Core of a drone's outrunner motor: it holds the stator outside and the shaft's bearings inside, and stands on the pod's deck. Heights are from the deck's top.

- Deck: 3 mm thick, with a 28.1 mm hole on the axis. M4 screws come from below, 21 mm out at 45, 135, 225 and 315°.
- Stator: 30 mm bore, from 8 to 23 mm, bonded on. Its coils hang down to 5.7 mm.
- Bearings: 10 × 22 × 6 mm, at 0.5 to 6.5 mm and 18 to 24 mm. The turning bell's parts start at 24 mm.
- Three 3.5 mm motor leads go down through the deck 21.5 mm from the axis, toward the arm. Their 16 × 5 mm plug must pass too.
- Peak torque 3.2 N m, lift 94 N, 5,400 rpm.
- The gap between stator and magnets is 0.5 mm.
- 2,400 a year.

With a 0.5 mm air gap, the bearings and the stator's seat must share one axis. That calls for a turned part, and 6061-T6 bar is light and carries the stator's heat down to the deck.

Both bearing bores are 21.988 mm for a press fit, with shoulders at 6.5 and 18 mm. The bore between them narrows to 19 mm, so each bearing is pushed home from its own end.

The stator's seat is 29.95 mm, which leaves a thin film for the bond. Peak torque loads it with 3.2 N m / 15 mm / (π × 30 × 15 mm²) = 0.15 MPa. A 34 mm shoulder sets its height at 8 mm.

The flange is 56 mm across and 5 mm thick, which stays under the coils at 5.7 mm, and has four M4 threads. A 28 mm spigot, 2.5 mm long, centres it in the deck. A milled slot, 20 × 7 mm, passes the plug.

The part in build123d (millimetres):

```python
"""Stator carrier. Its flange is bedded on the deck in liquid gasket. z = 0 is the lower bearing's underside, 0.5 mm above the deck's top; the arm lies toward -x"""

import math
from build123d import *

POD_TOP = -0.5
POD_SCREW_ANGLES = (45, 135, 225, 315)
PHASE_X = -21.5
PHASE_SLOT = (20, 7)
CARRIER_D, CARRIER_BASE, CARRIER_SPIGOT, CARRIER_SCREW_R = 56, 5, 28, 21
STATOR_BORE = 30
STATOR_Z = 7.5
BEARING_D = 22
BEARING_W = 6
BEARING_ZS = (0, 17.5)
CARRIER_TOP = BEARING_ZS[1] + BEARING_W
CUT = Mode.SUBTRACT


def polar(r, angle):
    return r * math.cos(math.radians(angle)), r * math.sin(math.radians(angle))


def round_body(profile):
    with BuildPart(mode=Mode.PRIVATE) as body:
        with BuildSketch(Plane.XZ):
            Polygon(*profile, align=None)
        revolve(axis=Axis.Z)
    return body.part


def turned(profile, at=Location(), mode=Mode.ADD):
    """A section [(r, z), ...] revolved about the z of its place."""
    add(at * round_body(profile), mode=mode)


def holes(places, d):
    """Through holes along z."""
    with Locations(*places):
        Cylinder(d / 2, 400, mode=CUT)


CARRIER_SCREWS = [polar(CARRIER_SCREW_R, a) for a in POD_SCREW_ANGLES]


def phase_slot(grow, z0, z1, draft=0):
    """The way of the motor's leads through carrier and deck, grown all round; with draft it narrows from z0 to z1."""
    with BuildPart(mode=Mode.PRIVATE) as p:
        with BuildSketch(Plane.XY.offset(z0)), Locations((PHASE_X, 0)):
            SlotOverall(*[v + 2 * grow for v in PHASE_SLOT], rotation=90)
        extrude(amount=z1 - z0, taper=draft)
    return p.part


CARRIER_SEAT_D, CARRIER_BORE, CARRIER_WAIST, CARRIER_BOTTOM = STATOR_BORE - 0.05, BEARING_D - 0.012, 19, POD_TOP - 2.5  # the bearing seats are N7

r, b, base = CARRIER_SEAT_D / 2, CARRIER_BORE / 2, POD_TOP + CARRIER_BASE
low, high = BEARING_ZS[0] + BEARING_W, BEARING_ZS[1]
with BuildPart() as p:
    turned([(b + 0.4, CARRIER_BOTTOM), (CARRIER_SPIGOT / 2 - 0.5, CARRIER_BOTTOM), (CARRIER_SPIGOT / 2, CARRIER_BOTTOM + 0.5), (CARRIER_SPIGOT / 2, POD_TOP), (CARRIER_D / 2, POD_TOP),
            (CARRIER_D / 2, base), (r + 2, base), (r + 2, STATOR_Z), (r, STATOR_Z), (r, CARRIER_TOP - 0.5), (r - 0.5, CARRIER_TOP), (b + 0.4, CARRIER_TOP), (b, CARRIER_TOP - 0.4),
            (b, high), (CARRIER_WAIST / 2, high), (CARRIER_WAIST / 2, low), (b, low), (b, CARRIER_BOTTOM + 0.4)])
    holes(CARRIER_SCREWS, 4)
    add(phase_slot(0, POD_TOP, base), mode=CUT)

result = p.part
```
